**Job:** close the back of a robot's elbow, over a belt drive and a bend of cables, and carry two outlets for the user's tool.

**Datum:** the drive shaft's axis and the housing's rear face. Positions are across and up.
- Face: 144 mm wide from −71 to +74, and 112 mm wide below that, down to −136.
- Opening: 122 mm wide from −46 to +49, narrowing to 102 mm at its top at +59, and 67 mm wide from −55 down to −106.
- M4 threads at (±47, 66), (±54, −62) and (±51, −116).
- Gasket, 0.8 mm when squeezed.
- Earth screw in the face at (−4, −117); its lug stands 7.7 mm off the face.
- Within 13 mm of the middle, cables reach 25.2 mm behind the face.
- A panel socket with thread M20 × 1.5 at (−32, 20), and an air union with thread M14 × 1 at (32, 24). Neither has a nut.

**Conditions:** dust, spatter and mist; users pull on both outlets; removed for belt service. 300 a year.

Two threaded outlets in a thin shell call for local thickness, and casting provides it. The cover is sand-cast in aluminium A356.

A 4.5 mm flange follows the housing's stepped face and takes six M4 screws. The raised part has the same step: 126 mm wide over the shaft and 92 mm below, so it covers the opening and the earth lug without surplus bulk.

The cover is 29 mm deep. With a 4 mm wall and the gasket, 25.8 mm remain inside. That clears the cables by 0.6 mm, so they must be tied as planned. A sand casting's depth can vary by more than that, so the inside floor is probed and the flange milled to 25 mm from it.

Behind each outlet the wall thickens to 8 mm. The bosses leave 5 mm round both threads. With no nuts, the cover itself takes the pull, over five turns of M20 and eight of M14.

The sides taper by 2° for the mould, and the outer edge is rounded by 7 mm. Only the flange is milled; the outlets are tapped in a jig. Paint finishes it.

The part in CadQuery (millimetres):

```python
"""Rear cover. x points backward, y across and z up; the housing's rear face is at x = 82, and the drive shaft's axis at y = 0, z = 160."""

import cadquery as cq

AIR_HOSE = 6
UNION_THREADS = {6: 14, 8: 16}
HOUSING_HALF = 72
HOUSING_REAR = 82
HOUSING_CHAMFER = 16
HOUSING_UNDER = 89
HOUSING_TOP_REAR = 234
WEB_HALF = 56
WEB_UNDER = 24
USER_SOCKET = (-32, 180)
AIR_OUTLET = (32, 184)
BACK_FACE, BACK_FLANGE, BACK_WALL = 111, 4.5, 4


def station(x):
    """The plane across the arm at x, drawn in y and z."""
    return cq.Workplane("YZ", origin=(x, 0, 0))


def housing_section(top, by=0):
    """The elbow box from behind: chamfered, with a slight roof and keel for draft."""
    w, c, low, high, peak = HOUSING_HALF - by, HOUSING_CHAMFER - 0.6 * by, HOUSING_UNDER + by, top - by, 1.3
    half = [(w - c, low), (w, low + c), (w, high - c), (w - c, high)]
    return [(0, low - peak), *half, (0, high + peak), *((-y, z) for y, z in half[::-1])]


def corners(y, z):
    """Selects the corner at y, z of an outline and its mirror image."""
    return cq.selectors.NearestToPointSelector((y, z, 0)) + cq.selectors.NearestToPointSelector((-y, z, 0))


def back_outline(by=0):
    """The raised part of the rear cover: wide over the drive shaft, narrow over its motor."""
    half = [(46 - by, WEB_UNDER + 2 + by), (46 - by, 106 + by), (63 - by, 106 + by), (63 - by, 219 - by)]
    bottom, inner, shoulder, top = half
    return (
        cq.Sketch()
        .polygon([*half, *((-y, z) for y, z in half[::-1]), half[0]])
        .vertices(corners(*bottom)).fillet(13 - by).reset()
        .vertices(corners(*top)).fillet(13 - by).reset()
        .vertices(corners(*shoulder)).fillet(11 - by).reset()
        .vertices(corners(*inner)).fillet(5 + by).reset()
    )


def back_flange():
    return (
        station(HOUSING_REAR - 2)
        .polyline(housing_section(HOUSING_TOP_REAR, 0.3)).close()
        .extrude(BACK_FLANGE + 2)
        .union(
            station(HOUSING_REAR - 2)
            .center(0, WEB_UNDER + 40)
            .rect(2 * WEB_HALF, 80)
            .extrude(BACK_FLANGE + 2)
        )
        .edges("|X")
        .filter(lambda e: abs(e.Center().y) > 1 and not 80 < e.Center().z < 95)
        .fillet(5)
    )


def back_outside():
    return (
        station(HOUSING_REAR - 2)
        .placeSketch(back_outline())
        .extrude(BACK_FACE - HOUSING_REAR + 2, taper=2)
        .faces(">X").edges().fillet(7)
        .union(back_flange())
    )


CLEAR = {3: 3.4, 4: 4.5, 5: 5.5, 6: 6.6, 8: 9, 10: 11}
BACK_SCREWS = [(i * y, z) for i in (-1, 1) for y, z in ((47, 226), (54, 98), (51, 44))]
BACK_BOSS = 8


def back_core():
    core = (
        station(HOUSING_REAR - 2)
        .placeSketch(back_outline(BACK_WALL + 0.5))
        .extrude(BACK_FACE - BACK_WALL - HOUSING_REAR + 2, taper=2)
        .faces(">X").edges().fillet(3)
    )
    for (y, z), r in ((USER_SOCKET, 15), (AIR_OUTLET, 12)):
        boss = (
            cq.Workplane("XY", origin=(0, y, z))
            .polyline([(BACK_FACE, 0), (BACK_FACE, r + 4), (BACK_FACE - BACK_BOSS, r), (BACK_FACE - BACK_BOSS, 0)])
            .close()
            .revolve(360, (0, 0, 0), (1, 0, 0))
        )
        core = core.cut(boss)
    return core


part = back_outside().cut(back_core())

# the flange
part = part.cut(
    cq.Workplane("XY", origin=(HOUSING_REAR - 3, 0, 130)).box(3, 148, 216, centered=(False, True, True))
)

# screw holes
part = part.cut(
    station(HOUSING_REAR).pushPoints(BACK_SCREWS).circle(CLEAR[4] / 2).extrude(BACK_FLANGE + 1)
)

# the user's socket
part = part.cut(
    station(BACK_FACE).center(*USER_SOCKET).circle(20 / 2).extrude(-(BACK_BOSS + 3))
)

# the air outlet
part = part.cut(
    station(BACK_FACE).center(*AIR_OUTLET).circle(UNION_THREADS[AIR_HOSE] / 2).extrude(-(BACK_BOSS + 2))
)

result = part
```
